Removable railings stand round the bed of a cargo vehicle. At the rear, each post plugs into a fixed socket, which is this part.
- It stands upright on a 3 mm steel deck that falls to the rear at 23 degrees. Heights are measured from where its axis meets the deck.
- The post is 20 mm square and rests on the socket's top, 85 mm up.
- A solid peg 15 mm square reaches 67 mm down from the post.
- A flat plate for a tailgate bolt is welded across the rear faces of two neighbouring sockets.
- A person leaning on the rail puts 200 N on each post, 474 mm up.
- Rain and mud. Needed: 2,400 a year.

Square tube, 20 x 20 x 2 in S235, answers most of this list by itself. Its 16 mm inside takes the 15 mm peg with 1 mm of play, its outside lines up with the post above, and its flat rear face takes the bolt's plate.

At the foot, a lean puts 200 N x 474 mm = 95 N m on the tube, which gives 131 MPa, just over half the yield.

The tube is sawn square at the top, where the post rests, and at 23 degrees at the foot. It then stands upright with its whole edge on the sloping deck, ready for a weld all round. Its length on the axis is 85 mm, so the peg ends 18 mm above the deck and the post always seats on the tube, not on its peg.

Rain and mud ask for more than the plain tube. Welded all round to a closed deck, it would be a cup with no drain: water would stand in it, rust the foot from inside, and could split the tube or jam the peg when it freezes. So a 6 mm hole is drilled through both side walls, on the axis and 7 mm up, clear of the weld. The drilled section is the critical one: a sideways lean puts 200 N x 467 mm = 93 N m on it, which gives 176 MPa, three quarters of the yield. Because the deck falls to the rear, 7 mm of water would still stand against the rear wall, below the holes. So once the socket is welded and painted, its foot is also filled with epoxy resin, level with the holes' lower edge. The model below has the holes; the resin isn't drawn.

CAD program (FreeCAD, mm):

```python
"""Rear stub, the socket. X runs up from where its axis meets the deck, here called the wing; Y runs forward."""

import math
import FreeCAD as App
import Part
from FreeCAD import Vector


def cos(degrees):
    return math.cos(math.radians(degrees))


def tan(degrees):
    return math.tan(math.radians(degrees))


BODY_T = 3
WING_Z, WING_KNEE, WING_SLOPE = 794, 258, 23  # underside, where it bends, and its fall to the rear
BAR = 20
WALL = 2
REAR_STUB_TOP = 777
DRAIN_D, DRAIN_AT = 6, 7  # through both side walls, that far up the axis; resin fills the foot to the holes' lower edge


def wing_top(y):
    """Height of the wing's upper face on its slope."""
    return WING_Z + BODY_T / cos(WING_SLOPE) - (WING_KNEE - y) * tan(WING_SLOPE)


def rounded_square(size, radius):
    """A square face across X, centred on the axis, with rounded corners."""
    h = size / 2
    s = h - radius
    m = s + radius * cos(45)
    side = Part.LineSegment(Vector(0, h, -s), Vector(0, h, s)).toShape()
    corner = Part.Arc(Vector(0, h, s), Vector(0, m, m), Vector(0, s, h)).toShape()
    edges = [e.rotated(Vector(0, 0, 0), Vector(1, 0, 0), angle)
             for angle in (0, 90, 180, 270) for e in (side, corner)]
    return Part.Face(Part.Wire(edges))


def mitred(section, first, last, start, end):
    """A length of stock along X, with its ends cut at those angles."""
    stock = section.translated(Vector(first - 60, 0, 0)).extrude(Vector(last - first + 120, 0, 0))
    outline = Part.makePolygon([
        Vector(first - BAR * tan(start), -BAR, -BAR),
        Vector(last - BAR * tan(end), -BAR, -BAR),
        Vector(last + BAR * tan(end), BAR, -BAR),
        Vector(first + BAR * tan(start), BAR, -BAR),
        Vector(first - BAR * tan(start), -BAR, -BAR),
    ])
    return stock.common(Part.Face(outline).extrude(Vector(0, 0, 2 * BAR)))


length = REAR_STUB_TOP - wing_top(BAR / 2)

section = rounded_square(BAR, 1.5 * WALL).cut(rounded_square(BAR - 2 * WALL, 0.5 * WALL)).Faces[0]
part = mitred(section, 0, length, WING_SLOPE, 0)
part = part.cut(Part.makeCylinder(DRAIN_D / 2, 2 * BAR, Vector(DRAIN_AT, 0, -BAR)))

result = part
Part.show(result)
```
